- Turns oil pressure into movement in a dial gauge.
- Datum: the pointer's axis, x right, y up; z forward from the case's back.
- Root: enters the left face of a brass block at x = -11, y = -39, z = 15, horizontally, 7.5 mm deep. The seat is cut to suit and brazed.
- Free end: centred at (29.0, 11.4, 31.2), pointing right and 30° down. A welded piece closes it and carries a link pin 7 mm further on.
- That pin must lift about 3 mm at 207 bar.
- Room: a round case of 49.7 mm inside radius, from z = 6 to the dial's back at 37.3. From z = 23 to 34 the gear movement fills x = -17.5 to 0 below y = -5, x = 0 to 26 below y = 4, and a circle of 7.6 mm radius around the datum.
- 25% overload; one million full cycles; -20 to 60 °C.
- 60,000 a year.

The tube must be stiff enough for 207 bar and still move its end 3 mm. I choose cold-drawn 316, a flat oval of 6 x 4.5 mm with a 0.6 mm wall. I estimate 358 MPa at full pressure against a yield of 690, with the bends opening by 0.36%; both are to be tested.

One simple bend gives too little movement, so the tube rises through a 90° bend into 810° of coil and a last 30° without pitch. Together 930° opens by about 3.3°. The pin is 54.4 mm from the coil's axis and moves 3.1 mm.

The coil's radius of 16 mm is 3.6 times the tube's depth in the bend, which suits winding on an arbor. A pitch of 7.2 mm leaves 1.2 mm between turns. The unpitched end lets the 45 mm leg lie level with the dial, but leaves only 0.3 mm between the start of the leg and the turn below. The winding must keep that gap open, as a rub there would spoil the reading. Both ends are straight, for the braze and the weld.

CAD program (FreeCAD, mm):

```python
"""Bourdon tube. x and y are the brief's; z = 0 is the root's axis, 15 mm forward of the case's back."""

import math

import FreeCAD as App
import Part
from FreeCAD import Vector

FLATS = 22
TUBE_W, TUBE_H, TUBE_WALL = 4.5, 6, 0.6
TUBE_Y = -39
TUBE_LEG = 45
TUBE_LAP = 7.5
COIL_X, COIL_Y = -18, 20
COIL_R, COIL_ANGLE, COIL_PITCH, LEVEL_ANGLE = 16, 810, 7.2, 30
TUBE_X = TUBE_LAP - FLATS / 2
COIL_RISE = COIL_PITCH * COIL_ANGLE / 360
LEG_ANGLE = 90 - (COIL_ANGLE + LEVEL_ANGLE) % 360


def slot(origin, direction, length, width):
    """Slot outline, its long side along z, facing along the direction."""
    up = Vector(0, 0, 1)
    side = up.cross(direction) * (width / 2)
    half = up * ((length - width) / 2)
    tip = up * (length / 2)
    a, b = origin - half + side, origin + half + side
    c, d = origin + half - side, origin - half - side
    return Part.Wire([
        Part.LineSegment(a, b).toShape(),
        Part.Arc(b, origin + tip, c).toShape(),
        Part.LineSegment(c, d).toShape(),
        Part.Arc(d, origin - tip, a).toShape(),
    ])


def section(origin, direction):
    """Tube section, its long side along z, facing along the direction."""
    return (
        slot(origin, direction, TUBE_H, TUBE_W),
        slot(origin, direction, TUBE_H - 2 * TUBE_WALL, TUBE_W - 2 * TUBE_WALL),
    )


def sweep(profile, path, frenet=False):
    """Hollow solid of the tube section along the path."""
    outer, inner = [path.makePipeShell([wire], True, frenet) for wire in profile]
    return outer.cut(inner)


def on_coil(angle):
    """Point of the coil's circle at its top end, seen from the front."""
    a = math.radians(angle)
    return Vector(COIL_X + COIL_R * math.cos(a), COIL_Y + COIL_R * math.sin(a), COIL_RISE)


riser_start = Vector(TUBE_X, TUBE_Y, 0)
bend_start = Vector(COIL_X, TUBE_Y, 0)
bend_end = Vector(COIL_X - COIL_R, TUBE_Y + COIL_R, 0)
coil_start = Vector(COIL_X - COIL_R, COIL_Y, 0)
# the quarter bend is drawn clockwise, from the bottom to the left
c = COIL_R * math.cos(math.radians(45))
bend_middle = Vector(COIL_X - c, TUBE_Y + COIL_R - c, 0)
riser_path = Part.Wire([
    Part.LineSegment(riser_start, bend_start).toShape(),
    Part.Arc(bend_start, bend_middle, bend_end).toShape(),
    Part.LineSegment(bend_end, coil_start).toShape(),
])
riser = sweep(section(riser_start, Vector(-1, 0, 0)), riser_path)

# left-handed helix
coil_path = Part.makeHelix(COIL_PITCH, COIL_RISE, COIL_R, 0, True)
coil_path.Placement = App.Placement(
    Vector(COIL_X, COIL_Y, 0), App.Rotation(Vector(0, 0, 1), 180)
)
coil = sweep(section(coil_start, Vector(0, 1, 0)), coil_path, True)

level_start = (180 - COIL_ANGLE) % 360
level_point = on_coil(level_start)
leg_start = on_coil(level_start - LEVEL_ANGLE)
a = math.radians(LEG_ANGLE)
leg_end = leg_start + Vector(math.cos(a), math.sin(a), 0) * TUBE_LEG
leg_path = Part.Wire([
    Part.Arc(level_point, on_coil(level_start - LEVEL_ANGLE / 2), leg_start).toShape(),
    Part.LineSegment(leg_start, leg_end).toShape(),
])
a = math.radians(level_start - 90)
leg = sweep(section(level_point, Vector(math.cos(a), math.sin(a), 0)), leg_path)

result = riser.fuse(coil).fuse(leg)
Part.show(result)
```
